A 4 mm cord stops the cabinet's door from swinging too far. It runs between an anchor in the case and one on the door, and is held at each by a 14 mm knot. Design one anchor for both places. In the case there is a corner to weld to, between the roof and the back of the door's frame. On the door there is only its flat inner face. With the door shut, both cord holes must be 32 mm below the roof and 14 mm behind the surface in front of them. The door's anchor passes through an opening whose upper edge is 19 mm below the roof. Allow for a 200 N tug. Twenty a year.

Both anchors share the hole's height, so I look for a plate that works either way up. In the case it hangs from the roof, with the hole 32 mm down. On the door it is turned over and reaches 32 mm below the hole, which gives it a long weld. The short end stands 10 mm past the hole, so on the door it stops 22 mm below the roof and clears the opening by 3 mm.

That makes a plate 42 × 24 mm, laser-cut from 4 mm S235. The free corner beside the hole is rounded to 8 mm, because it swings out towards whoever opens the door. On the door the lower outer corner is free too, and left square it would be a sharp point 24 mm out from the door's face. So it is also rounded to 8 mm; in the case that leaves 16 mm to weld to the roof. The hole is 10 mm: easy to thread, and too small for the knot.

The cord pulls across the plate. On the door, 200 N at 14 mm bends the welded 42 mm edge with 25 MPa. In the case the frame backs only the top 19 mm of that edge. Even without its help, 200 N at 32 mm bends the 16 mm left at the roof with 150 MPa; S235 yields at 235 MPa. The weld to the frame is still needed, to spare the roof's 2 mm sheet.

The model, in FreeCAD:

```python
"""Cord lug. x runs back from the door's frame or the door; y runs down from the roof in the case, and up on the door."""

import FreeCAD as App
import Part
from FreeCAD import Vector

CORD_LUG_W = 24
CORD_LUG_H = 42
CORD_LUG_T = 4
CORD_HOLE = (14, 32)

lug = Part.makeBox(CORD_LUG_W, CORD_LUG_H, CORD_LUG_T)
outer = [
    e
    for e in lug.Edges
    if abs(e.CenterOfMass.x - CORD_LUG_W) < 1e-6 and abs(e.CenterOfMass.z - CORD_LUG_T / 2) < 1e-6
]
lug = lug.makeFillet(8, outer)  # on the door both outer corners are free
hole = Part.makeCylinder(5, CORD_LUG_T + 2, Vector(*CORD_HOLE, -1))

result = lug.cut(hole)
Part.show(result)
```
